Inside a narrow tape feeder, small brass gears and plastic levers turn on fixed axles that stand between two laminate walls.
- Distance between the walls: 8.4 mm. They are 1.2 mm thick and have 2.0 mm holes for the axle.
- An axle of the next lane may stand in the same hole from the other side.
- The gears have reamed 4.00 mm bores and must run true enough for teeth of module 0.5. The plastic parts have 4.2 mm bores.
- A stalled worm drive presses a gear sideways with about 35 N.
- Slow, intermittent turning, with no regular oiling.
- The walls are clamped together elsewhere, so the axle only has to be held captive.
- Needed: 3,900 a year.

Brass gears run on it without oil, so I choose stainless steel: harder than the gears, free from rust without a coating that would change the fit, and in grade 303 easy to turn.

The running diameter is 3.94 mm, which gives a 4.00 mm bore 0.06 mm of play, little enough for module 0.5. It stays solid, since no screw has to pass. 35 N in the middle of 8.4 mm bends it with 74 N mm, or 12 MPa.

The ends step down to spigots 1.94 mm across and 0.5 mm long. Two of them fit into one 1.2 mm wall without meeting. Each carries half the load on about 0.8 mm² of laminate, 22 MPa. The shoulders, 8.4 mm apart, keep the axle captive once the next wall is on.

It is turned and parted from bar in one run and tumbled.

The part in CadQuery (millimetres):

```python
"""Lane axle."""

import cadquery as cq

LANE_GAP = 8.4


def turned(*profile):
    """Revolves a half section (radius, z) about the z axis."""
    return cq.Workplane("XZ").polyline(profile).close().revolve(360, (0, 0, 0), (0, 1, 0))


AXLE_D = 3.94
AXLE_SEAT = 2
SPIGOT = 0.5
SPIGOT_PLAY = 0.06


def pillar_profile(d, hole):
    """The outside of the axle, from the top: a spigot at each end stands in a wall's hole."""
    r, shoulder = (hole - SPIGOT_PLAY) / 2, LANE_GAP / 2
    end = [(r - 0.1, shoulder + SPIGOT), (r, shoulder + SPIGOT - 0.1), (r, shoulder), (d / 2 - 0.15, shoulder), (d / 2, shoulder - 0.15)]
    return [*end, *[(r, -z) for r, z in reversed(end)]]


d = AXLE_D
hole = AXLE_SEAT
inside = 0

result = turned((inside / 2, LANE_GAP / 2 + SPIGOT), *pillar_profile(d, hole), (inside / 2, -LANE_GAP / 2 - SPIGOT))
```
